- Leads air-blown rye from a seed meter up through a fertiliser tank and the seed hopper above it. Two per robot, 20 a year.
- Heights are from the underside of the bay's roof, a 4 mm sheet:
  - the meter's outlet, 28 mm bore, faces up at −12.2 mm;
  - the hopper's floor, sloping at 30°, crosses the riser's axis at about 58 mm;
  - the hatch's underside is at 339 mm, with a 28 mm hole 146 mm behind the meter's outlet.
- Foam rings, 28 × 44 × 6 mm, seal both ends and want about 30% of squeeze.
- Roof and hopper floor are welded to it, liquid-tight.
- Seed must not lodge, and liquid must never reach it.

One unbroken tube keeps liquid and seed apart, with no joint inside the tank. It is 32 mm across with a 2 mm wall, so its 28 mm bore matches the holes at both ends and leaves no step for grain.

The 146 mm offset is made by two 45° bends; square bends would slow the seed more. Their 64 mm radius is twice the tube's diameter. 6061 is bent soft and aged afterwards.

The lower leg stays straight to about 80 mm above the roof's underside. It therefore passes both welded sheets as a plain cylinder, and the hole in the sloping floor is a simple slot.

The ends stand at −8 and 334.8 mm. Each leaves 4.2 mm for a 6 mm foam ring, which is the 30% of squeeze. The foot projects below the roof, clear of its weld.

The part in CadQuery (millimetres):

```python
"""Seed riser. Leads the blown seed from the meter up through tank and hopper to the hatch.

z is up from the ground, and the underside of the bay's roof lies at z = 348; y is forward.
"""

import math

import cadquery as cq

WALL = 8
FRONT_TOP = 690
OVERHANG = 348
HATCH_THICK = 3
ROLLER_Y = 640
DUCT_BORE = 28
RISER_D, RISER_BEND, RISER_FOOT_Y, RISER_Y, RISER_KNEE = 32, 64, ROLLER_Y - 96, 398, 455
RISER_SEAL = 6
RISER_SQUEEZE = 1.8
RISER_FOOT, RISER_TOP = OVERHANG - WALL, FRONT_TOP - HATCH_THICK - RISER_SEAL + RISER_SQUEEZE


def piped(points, radius, d):
    """Sweeps a round section along a line with bent corners."""
    points = [cq.Vector(*p) for p in points]
    path = cq.Workplane("YZ").moveTo(points[0].y, points[0].z)
    for before, corner, after in zip(points, points[1:], points[2:]):
        back, ahead = (before - corner).normalized(), (after - corner).normalized()
        setback = radius / math.tan(back.getAngle(ahead) / 2)
        start, end = corner + back * setback, corner + ahead * setback
        path = path.lineTo(start.y, start.z).tangentArcPoint((end.y, end.z), relative=False)
    path = path.lineTo(points[-1].y, points[-1].z)
    section = cq.Plane(origin=points[0].toTuple(), normal=(points[1] - points[0]).toTuple())
    return cq.Workplane(section).circle(d / 2).sweep(path)


RISER_LINE = [(0, RISER_FOOT_Y, RISER_FOOT), (0, RISER_FOOT_Y, RISER_KNEE), (0, RISER_Y, RISER_KNEE + RISER_FOOT_Y - RISER_Y), (0, RISER_Y, RISER_TOP)]

riser = piped(RISER_LINE, RISER_BEND, RISER_D).cut(piped(RISER_LINE, RISER_BEND, DUCT_BORE))

result = riser
```
